- Quantity: 16,000 a year, four in each small pneumatic gripper.
- Job: carry one end of a jaw's pinion in an aluminium tongue, and take the jaw's side thrust. Datum: the pinion axis at the tongue's face.
- Tongue: 9 H7 hole. The pinion's teeth begin 1.25 mm below the face.
- Journal: 5.95 mm, with an end chamfer that starts 0.37 mm above the face.
- Jaw ear: turns with the pinion, 0.675 mm above the face. It needs about 0.05 mm of float on this side.
- Rod: 3.95 mm across, crossing at right angles, its axis 5.5 mm to the side and 2.7 mm below the face. It must not be touched.
- Room above the face: 10 mm across.
- Load and motion: 67 N radial at rest, far less while swinging 96° to and fro, 4 times a second, greased.

One flanged bush can do both jobs, with its bore for the journal and its flange for the ear. I turn it from phosphor bronze, which runs well against steel in grease and tolerates short swings.

It goes 1.15 mm into the tongue, 0.10 mm short of the teeth. The flange is 0.62 mm thick, which leaves the ear 0.055 mm. The journal then bears over about 1.3 mm, and 67 / (1.3 × 5.95) is under 9 MPa.

The outside is 9.03 mm for a press fit. Pressing closes the 6 mm bore slightly, which is why I start with 0.05 mm of play.

The rod decides the shape of the lower end. At full diameter the bush would reach 0.99 mm from the rod's axis, where the rod still measures 1.22 mm. I taper the end to 8.1 mm, which moves its edge out to 1.45 mm and also guides the bush into its hole.

The model, in CadQuery:

```python
"""Jaw bush."""

import cadquery as cq

EDGE = 0.2
LEAD = 0.3  # lead-in chamfers
TONGUE = 5.4
FORK = 6.8
BEARING_D, BUSH_D, BUSH_DEPTH, FORK_PLAY = 6, 9.03, 1.15, 0.05
PINION_L = FORK - FORK_PLAY  # the pinion is the fork's spacer: pressing the shaft in draws both ears on to its ends
END_FLOAT = 0.11  # the pinion's length over both flanges; the tongue's hard anodising takes a quarter of it
BUSH_TIP_D = 8.1  # the lead-in also clears the rod
BUSH_FLANGE_D, BUSH_FLANGE_L = 9.7, (PINION_L - END_FLOAT - TONGUE) / 2


def half_section(*corners):
    """Half section of a round piece about z, from (diameter, z) corners."""
    return cq.Workplane("XZ").polyline([(d / 2, z) for d, z in corners]).close()


section = half_section(
    (BEARING_D, EDGE - BUSH_DEPTH), (BEARING_D + 2 * EDGE, -BUSH_DEPTH),
    (BUSH_TIP_D, -BUSH_DEPTH), (BUSH_D, LEAD - BUSH_DEPTH), (BUSH_D, 0), (BUSH_FLANGE_D, 0),
    (BUSH_FLANGE_D, BUSH_FLANGE_L - EDGE), (BUSH_FLANGE_D - 2 * EDGE, BUSH_FLANGE_L), (BEARING_D, BUSH_FLANGE_L))
bush = section.revolve(360, (0, 0, 0), (0, 1, 0))

result = bush
```
